- One of two equal plates under a boom that take the push of its lift cylinder.
- Datum: the centre of the cylinder's pin, 40 mm in diameter.
- A flat saddle plate on the boom's belly lies 34 mm above. It is 128 mm wide and reaches from 133 mm behind the pin to 97 mm ahead.
- The cylinder's eye is 90 mm wide and needs 1 mm on each side. It reaches 30 mm from the pin's centre all round, and so do the pin's end washer and the head of its keeper on the plates' outer faces. The keeper's tail reaches 63 mm, past its screw.
- With the boom right down, a fixed hood lies about 42 mm below the pin's centre.
- The cylinder pushes forward with up to 126 kN and pulls with up to 86 kN, 8 to 14° off the boom's axis, shared by both plates.
- The pin's keeper is held by an M10 screw, 48 mm from the centre, rearward and 10° up.
- Both plates' pin holes must be in line.
- 80 a year, in the open.

The force runs almost along the boom, so the lug works mainly in shear at its foot. The foot is 190 mm long, from 113 mm behind the pin to 77 mm ahead, within the saddle, which stands out 6 mm beside each plate and so has room for a 5 mm fillet. Over the pin, though, the eye, the keeper and the washer leave only 4 mm below the saddle. There the fillets on both faces must be ground down to 3 mm, from 20 mm behind the pin to 20 mm ahead, before the cylinder goes in. With 63 kN at 34 mm, the foot of a 12 mm plate bends to only about 30 MPa.

Bearing sets the thickness: 63 000 / (40 x 12) = 131 MPa, easy for S355.

The hood limits the depth. The lug ends 35 mm below the pin's centre, which leaves 15 mm of steel under the hole and about 7 mm to the hood. The cylinder pushes forward, so the sloping front edge keeps 22 mm from the hole. The lower corners are rounded by 30 and 25 mm.

The blank is laser cut, with a tapped M10 hole for the keeper. The pin hole is bored after welding, together with the second lug's.

The model, in CadQuery:

```python
"""Clevis lug. The origin is on the axis of the boom's pivot; x runs forward along the boom and y upward. The cylinder's pin is at CLEVIS."""

from math import cos, radians, sin
import cadquery as cq

LIFT_PIN = 40
FLAG_REACH = 48
EDGE_BREAK = 0.3  # blanks for paint are brushed until their cut edges are broken so far; it is drawn on the edges that a hand meets
OUTER = (100, 0, -280, 42, 8, 12)
SADDLE = (230, 128, 8)
CLEVIS = (1298, -322)
CLEVIS_S = (1185, 1375)
CLEVIS_T = 12


def polar(r, angle, centre=(0, 0)):
    return centre[0] + r * cos(radians(angle)), centre[1] + r * sin(radians(angle))


CLEVIS_FLAG = 170

root = OUTER[2] - SADDLE[2]
rear = (CLEVIS[0] - 20, CLEVIS[1] - 35)
front = (CLEVIS[0] + 25, CLEVIS[1] - 35)

lug = (
    cq.Workplane("XY")
    .polyline([
        (CLEVIS_S[0], root),
        (CLEVIS_S[0], root - 12),
        rear,
        front,
        (CLEVIS_S[1], root - 12),
        (CLEVIS_S[1], root),
    ])
    .close()
    .extrude(CLEVIS_T)
)
lug = lug.edges(cq.selectors.NearestToPointSelector((*rear, CLEVIS_T / 2))).fillet(30)
lug = lug.edges(cq.selectors.NearestToPointSelector((*front, CLEVIS_T / 2))).fillet(25)
lug = lug.faces("<Z or >Z").edges().chamfer(EDGE_BREAK)

result = (
    lug.faces(">Z")
    .workplane(origin=(0, 0, 0))
    .pushPoints([CLEVIS])
    .hole(LIFT_PIN)
    .pushPoints([polar(FLAG_REACH, CLEVIS_FLAG, CLEVIS)])
    .hole(10)
)
```
